- Job: keep a motor coil off the steel on one side of its tooth, and off the next coil.
- Tooth, from the motor's axis and the tooth's centre-line: side face 1.75 mm off centre, from 10.9 to 15.2 out; inner corners 0.4 radius; shoe tip 10.6 out; slot's middle at 20 degrees. The stack is 19.95 long.
- At both ends sits a plastic cap of nearly the tooth's width, with straight sides for 1.8 mm before they round off.
- The coil is wound with the liner in place: 160 turns of 0.2 mm wire, between 11.15 and 14.9 mm out, stopping 0.37 short of the slot's middle.
- 325 V supply, up to 155 °C. Resin fills the slot afterwards.
- 216,000 a year.

Every tenth of a millimetre spent here is lost to copper, so I use film: PPSU, 0.25 mm thick, which keeps its shape at 155 °C. It leaves the coil a window of about 8.9 mm², and 160 wires hold 5.0 mm² of copper, a fill of 56%.

The film is formed hot over a rib into a channel that follows shoe, tooth and yoke. Its bends are 0.4 mm outside, to sit in the tooth's corners. It is 23.55 mm long, so it stands 1.8 mm out of the stack at each end and laps the caps' straight sides; no bare steel edge faces the wire.

Two flaps stay open for the winding and are then folded over the coil, 0.05 mm short of the slot's middle. They end 13.0 and 13.6 mm from the axis. The 0.6 mm slit between them relies on the resin.

The model, in CadQuery:

```python
"""Slot liner."""

import math
import cadquery as cq

TEETH = 9
SHEET_T, SHEETS = 0.35, 57
STACK = SHEET_T * SHEETS
BORE_D = 20
TOOTH_W = 3.5
SLOT_OPEN, SHOE_TIP = 1, 0.6
SHOE_AT, YOKE_AT = 10.9, 15.2  # ends of the tooth's shank
SLOT_R = 0.4
LINER_T, LINER_OVER = 0.25, 1.8  # it stands out of the stack at both ends, and laps the end caps
LINER_L = STACK + 2 * LINER_OVER
LINER_GAP, LINER_OPEN = 0.05, (13, 13.6)  # its flaps: to the middle of the slot, and the radii where they end
TOOTH_PITCH = 360 / TEETH


def polar(r, angle):
    return (r * math.cos(math.radians(angle)), r * math.sin(math.radians(angle)))


def liner_corners():
    """The outside of the film: along the shoe, the tooth and the yoke, and closed by the flaps."""
    turn = TOOTH_PITCH / 2
    r = BORE_D / 2 + SHOE_TIP
    tip = cq.Vector(*polar(r, turn - math.degrees(math.asin(SLOT_OPEN / 2 / r))))
    knee = cq.Vector(SHOE_AT, TOOTH_W / 2)
    heel = cq.Vector(YOKE_AT, TOOTH_W / 2)
    across = cq.Vector(*polar(1, turn + 90))

    def fold(point, way):
        return point - way * ((point.dot(across) + LINER_GAP) / way.dot(across))

    corners = [fold(knee, knee - tip), knee, heel, fold(heel, cq.Vector(0, 1))]
    return [(p.x, p.y) for p in corners]


def make_slot_liner():
    """Its two flaps are held open for winding, and then close round the coil."""
    start, end = LINER_OPEN
    opening = (
        cq.Workplane("XY")
        .box(end - start, 2 * LINER_T, 2 * LINER_L)
        .translate(((start + end) / 2, -LINER_GAP - LINER_T / 2, 0))
        .rotate((0, 0, 0), (0, 0, 1), TOOTH_PITCH / 2)
    )
    return (
        cq.Workplane("XY")
        .polyline(liner_corners())
        .close()
        .extrude(LINER_L / 2, both=True)
        .edges("|Z")
        .fillet(SLOT_R)
        .faces("|Z")
        .shell(-LINER_T)
        .cut(opening)
    )


result = make_slot_liner()
```
